An oil tank's cover is bolted down on a flat steel rim with a rubber gasket between. We need a part along each short end that stops the cover when the gasket has been squeezed by a fifth; over-tightened bolts must not crush it further.

Take the outer face of the tank's end as datum. The rim's inner edge lies 6 mm inside it, the gasket's inner edge 2 mm outside it. The gasket is 5 mm thick when free. Similar stops already run along both long sides, with 408 mm between their inner faces. The cover's M10 bolts stand 17 mm outside the datum.

The part stays on the rim for good, in contact with hot mineral oil. 800 a year.

A fifth off a 5 mm gasket leaves 4 mm, so the part is 4 mm high. It has to be steel, because it must not settle under the bolts as the gasket does, and it can then be welded to the rim.

I make it a square bar, 4 x 4. Only 8 mm lies between the gasket and the rim's inner edge. With its outer side on the datum, the bar leaves 2 mm free on each side: room for the gasket to spread, and a ledge for the weld. A square section also cannot be laid on the wrong side.

One length of 408 mm fills the space between the side stops, so the cover rests on a continuous line and does not bend between separate blocks. S235 bar is sawn to length; nothing else is machined.

The bar alone does not keep over-tightened bolts from crushing the gasket: they pull 17 mm outside it, and the gasket lies right under them. If the gasket took none of it, 10 kN too much on a bolt would put 170 N m into its 75 mm share of the 6 mm thick rim. That is 378 MPa, and S235 yields at 235, so rim and cover bend round the bar and squeeze the gasket past its fifth. So each cover bolt needs a stop of its own, as high as the bar. I ask the gasket's designer for an S235 sleeve round each bolt, 18 mm outside, 11 mm bore and 4 mm high, and for bolt holes of 20 mm instead of 12 to take it. The bolt's pull then goes straight through the sleeve: even the proof load of an M10 bolt of class 8.8, 33.7 kN, puts only 211 MPa on its 159 mm2. Between each hole and the gasket's inner edge, 5 mm of rubber is left to seal. The sleeves are loose pieces that go in with the gasket, so the model here is the bar alone.

The model, in CadQuery:

```python
"""End stop bar. The origin is the middle of its underside; the outer face of the tank's end lies at y = 2."""

import cadquery as cq

SQUEEZED = 0.8
GASKET_T = 5
GASKET_GAP = GASKET_T * SQUEEZED
TANK_W = 416
STOP_BAR = GASKET_GAP  # square bar that limits the gasket's squeeze
length = TANK_W - 2 * STOP_BAR
width = STOP_BAR
thickness = STOP_BAR

result = cq.Workplane("XY").rect(length, width).extrude(thickness)
```
